Two carburettors feed one pulse-jet through this chamber, 100 of which are made a year. The datum is the inlet port's axis at the engine's flange. That flange has a 24 mm port and M5 screws at ±20 mm across and ±10 mm in height, with a graphite gasket. A flat cover, 70 x 132 x 6.35 mm, lies 17 mm above the axis, starts at the flange face and carries the carburettors 42 mm either side, and a spark plug; its M4 screws stand 6 mm in from its edges. A control box of about 0.6 kg hangs on the far face by M4 screws at ±40 and ±11 mm. A pressure switch, M10 x 1 with 8.5 mm reach and good to 150 °C, enters one end on the axis' level. Petrol mist, pulses and vibration.

The head is a shallow box, open toward the cover, so nearly everything is milled from above. At 100 a year 6061-T6 bar is simpler than a casting, and aluminium spreads the heat.

It is 70 x 132 mm, like the cover, and 37 mm high. The room inside is 44 x 108 mm over a 4 mm floor, and a 24 mm port leads out of it. That leaves 13 mm at the flange and box faces. The M5 holes are drilled 11.1 mm deep and the M4 holes 10.8 mm, so none breaks into the petrol space. The switch's wall is 12 mm for its 8.5 mm reach.

A groove 2.7 mm wide and 1.5 mm deep runs round the room, inside the cover screws. It squeezes a 2 mm O-ring by a quarter and seals without paste when the cover comes off for cleaning.

The part in CadQuery (millimetres):

```python
"""Engine head. The plenum between the carburettors and the chamber.

x runs along the port's axis, away from the engine, and z points up to the cover.
The engine's flange face lies at x = 376.76 and the head's, past the gasket, at x = 377.56.
"""

import cadquery as cq

FLANGE_X = 372
FLANGE, FLANGE_SCREWS, PORT_D = (56, 34, 4.76), (20, 10), 24
HEAD_L = 70
HEAD_W = 132
HEAD_Z = (-20, 17)
HEAD_WALL = 10
HEAD_FLOOR = 4
HEAD_THREAD = 8.7
PLUG_THREAD = (10, 1)
FLANGE_GASKET = 0.8
SEAL_GROOVE = (2.7, 1.5)
SEAL_LINE = 2.5
BOX_SCREWS = (40, 11)
METRIC = {3: (0.5, 3.4), 4: (0.7, 4.5), 5: (0.8, 5.5), 6: (1, 6.6), 8: (1.25, 9), 10: (1, 11)}
HEAD_X = FLANGE_X + FLANGE[2] + FLANGE_GASKET
HEAD_MID = HEAD_X + HEAD_L / 2


def tapped(body, m, mouth, x, y, depth):
    """Four blind threads at (+-x, +-y), drilled three pitches deeper."""
    pitch = METRIC[m][0]
    return (
        body.copyWorkplane(cq.Workplane(mouth))
        .rarray(2 * x, 2 * y, 2, 2)
        .cboreHole(m - pitch, m, depth, depth + 3 * pitch)
    )


def pad(length, width, radius, z, height):
    """A rounded rectangle, raised from z."""
    return (
        cq.Workplane("XY", origin=(HEAD_MID, 0, z))
        .rect(length, width)
        .extrude(height)
        .edges("|Z")
        .fillet(radius)
    )


HEAD_TAPS = (  # thread, mouth, place of the screws
    (4, cq.Plane((HEAD_MID, 0, HEAD_Z[1]), (1, 0, 0), (0, 0, 1)), (HEAD_L / 2 - 6, HEAD_W / 2 - 6)),
    (5, cq.Plane((HEAD_X, 0, 0), (0, 1, 0), (-1, 0, 0)), FLANGE_SCREWS),
    (4, cq.Plane((HEAD_X + HEAD_L, 0, 0), (0, 1, 0), (1, 0, 0)), BOX_SCREWS),
)
HEAD_ROOM = (HEAD_L - 2 * HEAD_WALL - 6, HEAD_W - 2 * HEAD_WALL - 4, 8)


def head_room(grow, z, height):
    return pad(HEAD_ROOM[0] + 2 * grow, HEAD_ROOM[1] + 2 * grow, HEAD_ROOM[2] + grow, z, height)


def seal_groove():
    """Between its outer and its inner edge."""
    z, depth = HEAD_Z[1] - SEAL_GROOVE[1], SEAL_GROOVE[1]
    outer = head_room(SEAL_LINE + SEAL_GROOVE[0] / 2, z, depth)
    inner = head_room(SEAL_LINE - SEAL_GROOVE[0] / 2, z, depth)
    return outer.cut(inner)


port = cq.Workplane("YZ", origin=(HEAD_X, 0, 0)).circle(PORT_D / 2).extrude(HEAD_L / 2)
# pressure switch M10 x 1
plug = cq.Workplane("XZ", origin=(HEAD_MID, HEAD_W / 2, 0)).circle(PLUG_THREAD[0] / 2).extrude(HEAD_W / 2)

head = (
    pad(HEAD_L, HEAD_W, 6, HEAD_Z[0], HEAD_Z[1] - HEAD_Z[0])
    .cut(seal_groove())
    .cut(head_room(0, HEAD_Z[0] + HEAD_FLOOR, HEAD_L))
    .cut(port)
    .cut(plug)
)
for m, mouth, (x, y) in HEAD_TAPS:
    head = tapped(head, m, mouth, x, y, HEAD_THREAD)

result = head
```
